- Job: holds a long finger against the powered back of a rehabilitation glove, so that the finger follows it both ways.
- Datum: the finger's middle joint, with lengths toward the tip.
- Back panel: stretch cloth, 22 mm wide. It ends at 59.5 mm in a half round of 11 mm radius. The pocket joins it along both sides and round the tip.
- Joints: the middle one at 0 bends 90°, the end one at 30 mm bends 50°. Nothing may bunch up in the crook of the middle joint.
- Finger: roughly 18 to 20 mm wide and 15 to 17 mm thick, held closely.
- Load: straightening with 0.08 N m about the end joint, some 5 N under the fingertip.
- Sweat, and frequent wiping.
- 60,000 a year.

The finger has to be held closely without being pinched, and sizes vary, so the cloth does the fitting. I use a 1.5 mm stretch knit, heat-set over a last. That gives a round fingertip with no seam across the pad, where the 5 N presses.

The pocket is 22 wide and 18 deep outside, which leaves 19 x 15 inside. That is about a small finger's size and slightly under a large one's, so it stretches on and stays put.

At the panel it starts 5 mm ahead of the middle joint, and runs 54.5 mm to end flush with the panel. A square mouth there wouldn't keep the crook free: the joint lies half the finger's thickness above its pad side, so at 90° the finger closes on itself out to 7.5 to 8.5 mm from the joint, and would nip the first 2.5 to 3.5 mm of the pocket. So the mouth is cut on a slant, to 10 mm ahead of the joint on the pad side. The cloth's inner edge is then 9.5 mm from the joint, at least 1 mm clear of the crook. The pocket stays square only over the 3 mm next to the panel, where the side seams run. Its tip has the panel's 11 mm radius, so the two edges can be sewn together all the way round.

Along the top the cloth turns in as a 6 mm hem. This gives the stitches a flat width to catch, and leaves a 10 mm opening under the panel.

The part in build123d (millimetres):

```python
"""Finger pocket. Takes a digit's last two links. Its mouth is at y = 0, 5 mm ahead of the middle joint, and slants to y = 5 on the pad side; the panel's underside is at z = 0, and the pad is up."""

import math
from collections import namedtuple
from build123d import *

CUT = Mode.SUBTRACT
FOLDED_L = 8
BLOCK_L = 7
PITCH = FOLDED_L + BLOCK_L
POCKET_T = 1.5
FINGER_W, THUMB_W = 22, 25
FINGER_END_L, THUMB_END_L = 29.5, 26
POCKET_DEPTH, THUMB_DEPTH, POCKET_SETBACK, POCKET_HEM, HEM_R = 18, 20, 5, 6, 0.3  # the hem is turned in under the panel
MOUTH_SQUARE, MOUTH_SLANT = 3, 5  # the mouth is square beside the seam, and from there slants toward the tip, clear of the joint's crook
THUMB_FOLD = 12
THUMB_ROLL = 40
Digit = namedtuple("Digit", "root heading roll sections creases couplings laps seam web")
DIGITS = {
    "index": Digit((8, 64.5, 0), 7.5, 0, 7, (2, 5, 7), (3, 6), (1, 3, 6), 4, 28),
    "middle": Digit((28.5, 57, 0), 12.5, 0, 7, (2, 5, 7), (3, 6), (1, 3, 6), 4, 27),
    "ring": Digit((44, 44, 0), 19.5, 0, 7, (2, 5, 7), (3, 6), (1, 3, 6), 4, 3),
    "little": Digit((66.5, 35.5, 0), 20.5, 0, 5, (2, 4, 5), (3, 4), (1, 3, 4), 3, 0),
    "thumb": Digit((-29.5, 50, -THUMB_FOLD * math.tan(math.radians(THUMB_ROLL))), -13, -THUMB_ROLL, 5, (3, 5), (3, 4), (1, 4), 2, 0),
}


def link_length(name, link):
    creases = DIGITS[name].creases
    return PITCH * (creases[link + 1] - creases[link])


def outline(points):
    """A polygon from (x, y) or (x, y, radius)."""
    with BuildSketch(mode=Mode.PRIVATE) as shape:
        with BuildLine():
            Polyline(*[p[:2] for p in points], close=True)
        make_face()
        for x, y, radius in (p for p in points if len(p) > 2 and p[2]):
            fillet(shape.vertices().sort_by_distance((x, y, 0))[0], radius)
    face = shape.face()
    return face if face.normal_at().Z > 0 else -face


def mirrored(half):
    """Points of the right half, from the bottom up, with their images on the left."""
    return half + [(-p[0], *p[1:]) for p in reversed(half)]


POCKETS = {  # width, depth, length
    "finger": (FINGER_W, POCKET_DEPTH, link_length("index", 1) + FINGER_END_L - POCKET_SETBACK),
    "little": (FINGER_W, POCKET_DEPTH, link_length("little", 1) + FINGER_END_L - POCKET_SETBACK),
    "thumb": (THUMB_W, THUMB_DEPTH, link_length("thumb", 0) + THUMB_END_L - POCKET_SETBACK),
}


def fingertip(side, start, end):
    """The shape of a fingertip, pad up: its right side runs straight from y = start to end, and then round to the left."""
    with BuildPart() as part:
        extrude(Pos(0, start) * (Plane.XZ * outline(mirrored(side))), amount=start - end)
        revolve(Pos(0, end) * (Plane.XZ * outline([(0, side[0][1]), *side, (0, side[-1][1])])), Axis((0, end, 0), (0, 0, 1)), 180)
    return part.part


def pocket_room(name, past=1):
    """The finger's room, and under it the opening inside the hem."""
    width, depth, length = POCKETS[name]
    hem_r, r = width / 2 - POCKET_HEM, width / 2 - POCKET_T
    return fingertip([(hem_r, -past), (hem_r, POCKET_T, POCKET_T + HEM_R), (r, POCKET_T, HEM_R), (r, depth - POCKET_T, r - 0.1)], -past, length - width / 2)


def mouth_slant(name):
    """The wedge that is cut off the mouth, from the seam to past the pad side."""
    width, depth, _ = POCKETS[name]
    lean = MOUTH_SLANT / (depth - MOUTH_SQUARE)
    low, high = [((z - MOUTH_SQUARE) * lean, z) for z in (0, 2 * depth)]
    return Solid.extrude(Plane.YZ.offset(-width) * outline([low, high, (low[0], high[1])]), (2 * width, 0, 0))


name = "finger"

width, depth, length = POCKETS[name]
r = width / 2
with BuildPart() as part:
    add(fingertip([(r, 0, POCKET_T + HEM_R), (r, depth, r - 0.1)], 0, length - r))
    add(pocket_room(name), mode=CUT)
    add(mouth_slant(name), mode=CUT)

result = part.part
```
